We need an oil connection on the side of a hydraulic cylinder, near its closed end.

The barrel is weldable steel tube, 125 mm outside and 100 mm bore. A round flat seat, 27 mm across, is sunk into it 61 mm from the barrel's axis, with a 4.8 mm hole in its centre that limits the flow and must stay as drilled. The hose comes with a stud elbow: M27 x 2 to ISO 9974, stud 16 mm long, hexagon 32 mm across flats, sealing on the face around the thread.

Pressure is 350 bar, applied and released at every grip. The barrel's wall is too thin to hold the thread. The joint with the barrel must not leak or leave a crack-like gap under pressure. Numbers: five to a grab, 150 yearly.

The thread goes into a boss welded onto the barrel. It is turned from S355 bar, 40 mm in diameter, so the elbow's hexagon, 37 mm over its corners, seals on a full face. The wall outside the thread is 6.5 mm; that is thick for its bore, so the hoop stress is highest at the thread, about 35 × (40² + 27²) / (40² − 27²) = 94 MPa.

The foot is bevelled by 10 mm down to 20 mm. Along the barrel, the 27 mm seat is 62.5 − 61 = 1.5 mm deep. At that height the bevel of a 24 mm foot would measure 24 + 2 × 1.5 = 27 mm, touch the seat's rim and keep the weld out; this one measures 23 mm, and leaves (27 − 23) / 2 = 2 mm for the weld to enter.

That is not enough by itself: with a 16 mm passage, a ring (20 − 16) / 2 = 2 mm wide would only rest on the seat, and leave a gap for the pressure to open. So the boss is welded on solid, then drilled to 25 mm, flat down to the seat. This takes the whole foot away, and the innermost (25 − 20) / 2 = 2.5 mm of the weld's root with it.

The boss is 29 mm long: 18 mm of thread, and below it 11 mm of passage at the tap drill's 25 mm. That passage is far wider than the 4.8 mm hole, which alone sets the flow. The thread is tapped after welding, so heat cannot distort it. The model shows the boss drilled and tapped, without its weld: it begins 2.5 mm above the seat, and the weld fills the space below.

The model, in build123d:

```python
"""Cap boss."""

from build123d import *

LARGE_PORT = (27, 2, 18)
CAP_BOSS = (40, 29, 20)
UP = (Align.CENTER, Align.CENTER, Align.MIN)
DOWN = (Align.CENTER, Align.CENTER, Align.MAX)


def bore_lead_in(part, d, ends=(-1,)):
    """The round edges of diameter d at the chosen ends along z, for a chamfer; here the foot's outside edge."""
    rims = part.edges().filter_by(GeomType.CIRCLE).filter_by(lambda e: abs(e.radius - d / 2) < 1e-4).group_by(Axis.Z)
    return [edge for end in ends for edge in rims[end]]


def tapped(d, pitch, deep, drilled):
    """A tapped hole below z = 0, to be subtracted: the thread at its major diameter, then the tap drill."""
    with BuildPart() as hole:
        Cylinder(d / 2, deep, align=DOWN)
        Cylinder((d - pitch) / 2, drilled, align=DOWN)
    return hole.part


def port_boss(outside, length, foot, size):
    """Bevelled for its weld to the barrel's seat at z = 0; the tap drill then goes flat down to the seat, and takes the foot away."""
    with BuildPart() as boss:
        Cylinder(outside / 2, length, align=UP)
        chamfer(bore_lead_in(boss, outside, (0,)), (outside - foot) / 2)
        with Locations((0, 0, length)):
            add(tapped(*size, length), mode=Mode.SUBTRACT)
    return boss.part


result = port_boss(*CAP_BOSS, LARGE_PORT)
```
